- Upper skin of a 230 g folding camera drone; ties its four arm hinges together. Millimetres: x right, y forward, z up from the floor.
- Lower body: joint at z 17.4 behind y −8, ramping to 36.6 at y 12.
- Hinge posts (±26.5, 41.5) and (±27, −29.2): top sockets 3.5 across, floors z 33.2 and 14.0. Arm knuckles, 14 across, top out at z 36.3 and 17.1.
- Detent leaf springs stand beside the knuckles, 7.4 inboard of each hinge, tops z 36.2 and 17.0; this skin shuts them in from above.
- Nose seats (±11.5, 84.3), z 33.6. Six 1.7 screws enter 5.9 from below.
- Rear stop pads take 100 N; holes 2.6 across at (±26.4, −39), top z 17.1.
- Button 11.2 across, y 46.7; foam seat z 43.4.
- Snap-on lid: y −1.1 to 37.4, 29.1 wide, hooks at y 10, over a pin socket at (0, 6).
- Trim plate: y −40 to −2.2, pegs at y −10 and −32.
- Battery enters at the tail, 31.8 wide, top z 24.75.
- GPS aerial underneath.
- 60,000 a year.

The GPS aerial looks up through this skin, so it has to be plastic. ABS, injection moulded with a 1.25 mm wall, keeps a skin of this size light.

Everything inside hangs from the roof and draws downwards. Six bosses take the screws in 1.4 mm pilots, 6.4 mm deep for 5.9 mm of thread. The hinge bosses are 3.3 mm across at the tip and enter the posts' sockets, so each post is held at both ends. Crossed ribs bear on the knuckles near the hinge and are relieved by 0.3 mm further out, where they would rub on the arm.

A 2.4 mm peg drops into each rear stop pad and steadies its top once that has leaned 0.1 mm. It can't hold the 100 N: acting 1.6 mm below the rib at the peg's root, they would bend it at about 110 MPa, and ABS yields near 40. The pad must carry them by itself.

The lid sits in a recess of the crowned back. The trim plate lies on a flat behind it, which stands out of the back toward the tail. The lid's hooks catch under two ribs. A 1 mm air slot under the tail's lip faces backwards, so it needs the mould's only slide.

CAD program (CadQuery, mm):

```python
"""Top shell."""

import math
import cadquery as cq

SHELL = 1.25
WALL = 1.1
DRAFT = 1.0
BOSS_D = 3.4
PILOT_D = 1.4
LONG_SCREW = 7
SEAM_REAR, SEAM_FRONT, SEAM_RAMP = 17.4, 36.6, (-8, 12)
SPINE_Z, SPINE_DRAFT = 41, 4
SPINE = [(13.2, -53, 0), (17, -28.4, 6), (19.5, -25, 2), (20.9, 5, 0), (21.9, 45, 0)]
TAIL_Y, TAIL_R, TAIL_DRAFT = -49.4, 100, 8.5
WING = [(19.5, 6, 0), (23.2, 24, 12), (34.4, 37.5, 4.5), (31.9, 47, 10), (29.5, 75, 1.5), (17.1, 90.3, 1.5), (0, 93, 80)]
WING_EDGE = 37.7
ROOF = [(-52, 39.7, 11.5, 39.2, 22, 36.0), (-34, 43.8, 12.3, 43.2, 22, 39.3), (-16, 46.0, 13.2, 45.4, 22, 40.6),
        (2, 46.9, 13.8, 46.3, 22, 41.2), (20, 47.0, 14.6, 46.3, 21.9, 41.8), (38, 46.4, 15.3, 45.6, 21.5, 42.3),
        (56, 45.3, 15.9, 44.4, 21.3, 42.0), (74, 43.2, 16.6, 42.3, 21.5, 40.7), (94, 39.7, 17.3, 39, 22, 38)]
WING_FALL, BAND_BULGE = 0.3, 0.3
SHOULDER = [(9.6, -45, 0), (18, -48.5, 3), (27, -42.5, 22), (35.6, -33.4, 2.5), (36.6, -19.6, 3), (22.3, -11, 5), (20, 3, 0), (9.6, 3, 0)]
SHOULDER_TOP, SHOULDER_TILT, SHOULDER_EDGE_R = (17, -30, 28.6), (0.27, -0.06, 1), 1.2
BLEND = [(-50, 14.6, 0.3), (-29, 20.2, 3.0), (-8, 20.3, 2.4)]  # y, x of the wall, rise
GILL = [(15.7, -44.2, 0.3), (16.95, -44.2, 0.3), (20.9, -28.6, 0.5), (18.7, -29.4, 0.5)]
GILL_FLOOR = ((-46, 27.1), (-27, 29.0))
LIP_Z, LIP_HALF, LIP_GAP = (39.8, 39.1), 12.6, 1.0  # air slot under the tail's lip
PANEL = [(11.5, -40, 4), (13, -2.2, 0.5)]
PANEL_SEAT = ((-60, 44.4), (-1.4, 45.8))
PANEL_FLARE = [(40.6, -5.6), (42.2, -2.5), (43.8, -0.9), (46.2, -0.3)]
PANEL_PEGS, PANEL_PEG_D = (-10, -32), 2.0
LID = [(13.7, -1.7, 1.2), (15.4, 5, 15), (12.3, 37.6, 12)]
LID_PLATE = [(13.7, -1.3, 1.2), (14.9, 5, 15), (11.9, 37.6, 11.6)]  # leaves a gap for a fingernail on each side
WELL_Z = 43.2
HOOK_Y = 10
HOOK_W = 4.0
HOOK_LENGTH = 8
BUTTON_Y = 46.7
BUTTON_D = 11.2
BUTTON_SEAT = 43.4
FLANGE_D = 14.2
FLANGE_GAP = 1.0
TUNNEL_HALF = 16.2
TUNNEL_TOP = 24.9
HOOD_START = -43
NOSE_SCREW, NOSE_SEAT = (11.5, 84.3), 33.6
FRONT = dict(pivot=(26.5, 41.5), top=36.3)
REAR = dict(pivot=(27, -29.2), top=17.1)
KNUCKLE_R = 7
POST_SOCKET = 3.1
STOP_PEG, STOP_PEG_D, STOP_PEG_H = (26.4, -39), 2.4, 2.5  # a peg of the top shell steadies the top of each rear stop pad
HEAD_SOCKET = (0, 6)
FAR = 150


def slope(degrees):
    return math.tan(math.radians(degrees))


def both(half):
    """A whole outline from its right half."""
    return [*half, *((-x, y, r) for x, y, r in reversed(half) if x)]


def pair(point):
    """A point and its mirror image."""
    return [(side * point[0], point[1]) for side in (1, -1)]


def oblong(x0, x1, y0, y1):
    return [(x0, y0, 0), (x1, y0, 0), (x1, y1, 0), (x0, y1, 0)]


def outline(corners, inset=0.0, z=0.0):
    """The wire through anticlockwise corners, with their radii, moved inward by inset."""
    points, runs = [cq.Vector(x, y, z) for x, y, _ in corners], []
    for k, (p, (_, _, radius)) in enumerate(zip(points, corners)):
        a, b = (p - points[k - 1]).normalized(), (points[(k + 1) % len(points)] - p).normalized()
        turn = math.atan2(a.cross(b).z, a.dot(b))
        p = p + cq.Vector(-a.y - b.y, a.x + b.x, 0) * (inset / (1 + a.dot(b)))
        r = max(radius - inset * math.copysign(1, turn), 0.2) if radius else 0
        reach = r * math.tan(abs(turn) / 2)
        runs.append((p - a * reach, p + (b - a).normalized() * (r / math.cos(turn / 2) - r), p + b * reach) if r else (p,))
    edges = []
    for run, following in zip(runs, runs[1:] + runs[:1]):
        edges += [cq.Edge.makeThreePointArc(*run)] if len(run) == 3 else []
        edges.append(cq.Edge.makeLine(run[-1], following[0]))
    return cq.Wire.assembleEdges(edges)


def stack(corners, levels, ruled=True):
    """A solid through one outline at several (height, inset)."""
    return cq.Workplane(obj=cq.Solid.makeLoft([outline(corners, inset, z) for z, inset in levels], ruled))


def drafted(corners, z0, z1, inset=0.0, draft=DRAFT):
    """An outline drawn from z0 to z1, narrowing on the way."""
    return stack(corners, [(z0, inset), (z1, inset + abs(z1 - z0) * slope(draft))])


def peg(at, d, z0, z1, draft=DRAFT):
    """A round boss or hole, d across at z0 and narrowing toward z1."""
    height, foot, up = z1 - z0, cq.Vector(at[0], at[1], z0), cq.Vector(0, 0, 1)
    if draft:
        return cq.Workplane(obj=cq.Solid.makeCone(d / 2, d / 2 - height * slope(draft), height, foot, up))
    return cq.Workplane(obj=cq.Solid.makeCylinder(d / 2, height, foot, up))


def block(x0, x1, y0, y1, z0, z1):
    return cq.Workplane(origin=(x0, y0, z0)).box(x1 - x0, y1 - y0, z1 - z0, centered=False)


def rib(x0, x1, y0, y1, tip, root):
    """A rib that has the given sizes at its tip and widens toward its root."""
    return drafted(oblong(x0, x1, y0, y1), tip, root, draft=-0.6)


def under(profile):
    """All that lies under a line of (y, z), which runs on level at both ends."""
    points = [(-FAR, profile[0][1]), *profile, (FAR, profile[-1][1]), (FAR, -FAR), (-FAR, -FAR)]
    return cq.Workplane("YZ", origin=(-FAR, 0, 0)).polyline(points).close().extrude(2 * FAR)


def lowered(profile, by):
    return [(u, z - by) for u, z in profile]


def with_mirror(shape):
    return shape.mirror("YZ", union=True)


def below_seam():
    return under(list(zip(SEAM_RAMP, (SEAM_REAR, SEAM_FRONT))))


def roof(wall=0.0):
    """All under the crowned back, its two sloping bands and the wings."""
    sections = []
    for y, middle, x1, z1, x2, z2 in ROOF:
        right = [(x1, z1), ((x1 + x2) / 2, (z1 + z2) / 2 + BAND_BULGE), (x2, z2), (40, z2 - (40 - x2) * WING_FALL), (40, 2)]
        r, l = ([cq.Vector(side * (x - 0.2 * wall), y, z - 1.03 * wall) for x, z in right] for side in (1, -1))
        corners = [*r[2:], l[4], l[3], l[2]]
        sections.append(cq.Wire.assembleEdges([
            cq.Edge.makeThreePointArc(l[0], cq.Vector(0, y, middle - wall), r[0]),
            cq.Edge.makeThreePointArc(*r[:3]),
            *(cq.Edge.makeLine(a, b) for a, b in zip(corners, corners[1:])),
            cq.Edge.makeThreePointArc(*l[2::-1]),
        ]))
    return cq.Workplane(obj=cq.Solid.makeLoft(sections))


def tail(wall):
    """The cone that rounds the tail and leans it forward."""
    return peg((0, TAIL_Y + TAIL_R), 2 * (TAIL_R - wall + (SEAM_REAR - 10) * slope(TAIL_DRAFT)), 10, 52, TAIL_DRAFT)


def shoulder_height(x, y):
    return SHOULDER_TOP[2] - SHOULDER_TILT[0] * (x - SHOULDER_TOP[0]) - SHOULDER_TILT[1] * (y - SHOULDER_TOP[1])


def flank(inset):
    return drafted(SHOULDER, 14, 34, inset - (SEAM_REAR - 14) * slope(TAIL_DRAFT), TAIL_DRAFT)


def shoulder(wall):
    """The low right shoulder over the rear hinge, with its soft edge and its blend into the side."""
    x, y, z = SHOULDER_TOP
    top = cq.Plane(origin=(x, y, z - 1.04 * wall), xDir=(1, 0, -SHOULDER_TILT[0]), normal=SHOULDER_TILT)
    form = flank(wall).cut(cq.Workplane(top).rect(FAR, FAR).extrude(FAR))
    if wall:
        return form
    form = (
        form.faces(">Z").edges()
        .filter(lambda e: e.Center().x > SHOULDER[0][0] + 3 and e.Center().y < SHOULDER[-1][1] - 2)
        .fillet(SHOULDER_EDGE_R)
    )
    sections = []
    for y, x, rise in BLEND:
        foot, high = shoulder_height(x + 5, y), shoulder_height(x, y) + rise
        a, b = cq.Vector(x + 5, y, foot - 0.1), cq.Vector(x, y, high)
        rest = [b, cq.Vector(x - 4, y, high), cq.Vector(x - 4, y, foot - 0.6), cq.Vector(x + 5, y, foot - 0.6), a]
        sections.append(cq.Wire.assembleEdges([
            cq.Edge.makeThreePointArc(a, (a + b) * 0.5 - cq.Vector(0.16, 0, 0.2) * rise, b),
            *(cq.Edge.makeLine(p, q) for p, q in zip(rest, rest[1:])),
        ]))
    return form.union(cq.Workplane(obj=cq.Solid.makeLoft(sections)).intersect(flank(0.5)))


def upper_form(wall=0.0):
    """The top shell's skin, or a surface that far inside it."""
    spine = drafted(both(SPINE), 12, 50, wall - (SPINE_Z - 12) * slope(SPINE_DRAFT), SPINE_DRAFT).intersect(tail(wall))
    edge = WING_EDGE - 0.4 * wall
    wings = stack(both(WING), [(30, wall - 0.25), (edge, wall + 0.05), (edge + 6.3, wall + 6.3), (51, wall + 6.6)])
    back = (
        roof(wall)
        .union(stack(both(PANEL), [(z - wall, inset + wall) for z, inset in PANEL_FLARE], ruled=False))
        .cut(block(-30, 30, -70, PANEL_SEAT[1][0] + wall, 30, 60).cut(under(lowered(PANEL_SEAT, wall))))
        .cut(drafted(both(LID), WELL_Z - wall, 50, -wall, -DRAFT))
    )
    gill = drafted(GILL, 24, 33, -wall, -DRAFT).cut(under(lowered(GILL_FLOOR, 0.9 * wall)))
    if not wall:  # a land on the gill's lip, which would else be a feather edge
        gill = gill.union(drafted(GILL, 24, 33, -0.45, -DRAFT).cut(under(lowered(GILL_FLOOR, -0.6))))
    return spine.union(wings).intersect(back).union(with_mirror(shoulder(wall).cut(gill)))


def post_top(arm):
    return arm["top"] + 0.03


def battery_mouth():
    return drafted(oblong(-TUNNEL_HALF, TUNNEL_HALF, -60, HOOD_START + 1), TUNNEL_TOP, 10, draft=-3)


def lip_slot():
    """Air slot under the lip of the tail."""
    middle, end = LIP_Z
    return (
        cq.Workplane("XZ", origin=(0, -70, 0))
        .moveTo(-LIP_HALF, end)
        .threePointArc((0, middle), (LIP_HALF, end))
        .lineTo(LIP_HALF, end - LIP_GAP)
        .threePointArc((0, middle - LIP_GAP), (-LIP_HALF, end - LIP_GAP))
        .close()
        .extrude(-27)
    )


def at_hook(shape):
    """Puts a shape on the lid's edge, at its right hook; x points outward."""
    (x0, y0, _), (x1, y1, _) = LID_PLATE[1:]
    lean = math.atan2(x0 - x1, y1 - y0)
    return (
        shape.rotate((0, 0, 0), (0, 0, 1), math.degrees(lean))
        .translate((x0 - (HOOK_Y - y0) * math.tan(lean), HOOK_Y, 0))
    )


def hinge_screws():
    """Places of the screws in the posts, with the height of the place where the shells meet."""
    return [(at, post_top(arm) - POST_SOCKET) for arm in (FRONT, REAR) for at in pair(arm["pivot"])]


def nose_screws():
    return [(at, NOSE_SEAT) for at in pair(NOSE_SCREW)]


# bosses, thrust ribs and the button's collar
inner = cq.Workplane()
for at, meet in hinge_screws() + nose_screws():
    inner = inner.union(peg(at, BOSS_D - 0.1, meet, 45, -DRAFT))
for arm in (FRONT, REAR):
    (x, y), tip = arm["pivot"], post_top(arm)
    cross = (
        rib(x - KNUCKLE_R - 1.5, x + 12, y - SHELL / 2, y + SHELL / 2, tip, tip + 13)
        .union(rib(x - SHELL / 2, x + SHELL / 2, y - 17, y + 17, tip, tip + 13))
    )
    relief = (
        block(x - 3, x + 13, y - 18, y + 18, tip - 1, tip + 0.3)
        .cut(block(x - 4, x + 4.5, y - 4.5, y + 4.5, tip - 2, tip + 1))
    )
    inner = inner.union(with_mirror(cross.cut(relief)))  # it runs to the walls, touches only the knuckle, and shuts the detent leaf in
tip = REAR["top"] - STOP_PEG_H
for at in pair(STOP_PEG):
    inner = inner.union(peg(at, STOP_PEG_D, tip, 30, -0.5).intersect(peg(at, STOP_PEG_D - 0.5, tip, 31, -30)))
inner = inner.union(peg((0, BUTTON_Y), FLANGE_D, BUTTON_SEAT, 48, -DRAFT))
fork = rib(1.05, 1.05 + WALL, BUTTON_Y + FLANGE_D / 2 + 0.3, BUTTON_Y + FLANGE_D / 2 + 2.3, BUTTON_SEAT - FLANGE_GAP - SHELL - 0.4, 48)
inner = inner.union(with_mirror(fork))  # fork of the button's key
catch = rib(0, SHELL, -HOOK_W / 2 - 0.5, HOOK_W / 2 + 0.5, WELL_Z - HOOK_LENGTH, WELL_Z)
inner = inner.union(with_mirror(at_hook(catch)))  # the lid's hooks catch under these
inner = inner.intersect(upper_form(SHELL / 2))

shell = upper_form().cut(upper_form(SHELL)).cut(below_seam()).union(inner)
for at, meet in hinge_screws() + nose_screws():
    shell = shell.cut(peg(at, PILOT_D, meet, meet + LONG_SCREW - WALL + 0.5, 0.5))
shell = shell.cut(battery_mouth()).cut(lip_slot())
shell = shell.cut(peg((0, BUTTON_Y), BUTTON_D + 0.5, BUTTON_SEAT - 1, 48, 0))
# in the well: the window of the sensor head's socket and the slots of the lid's hooks
shell = shell.cut(cq.Workplane(origin=(*HEAD_SOCKET, WELL_Z - WALL / 2)).box(11, 3.2, 2 * WALL))
hook_slot = block(-2.3, -0.06, -HOOK_W / 2 - 0.9, HOOK_W / 2 + 0.9, WELL_Z - 1.5, WELL_Z + 0.5)
shell = shell.cut(with_mirror(at_hook(hook_slot)))
for y in PANEL_PEGS:
    shell = shell.cut(peg((0, y), PANEL_PEG_D + 0.2, 42.5, 47, 0))

result = shell
```
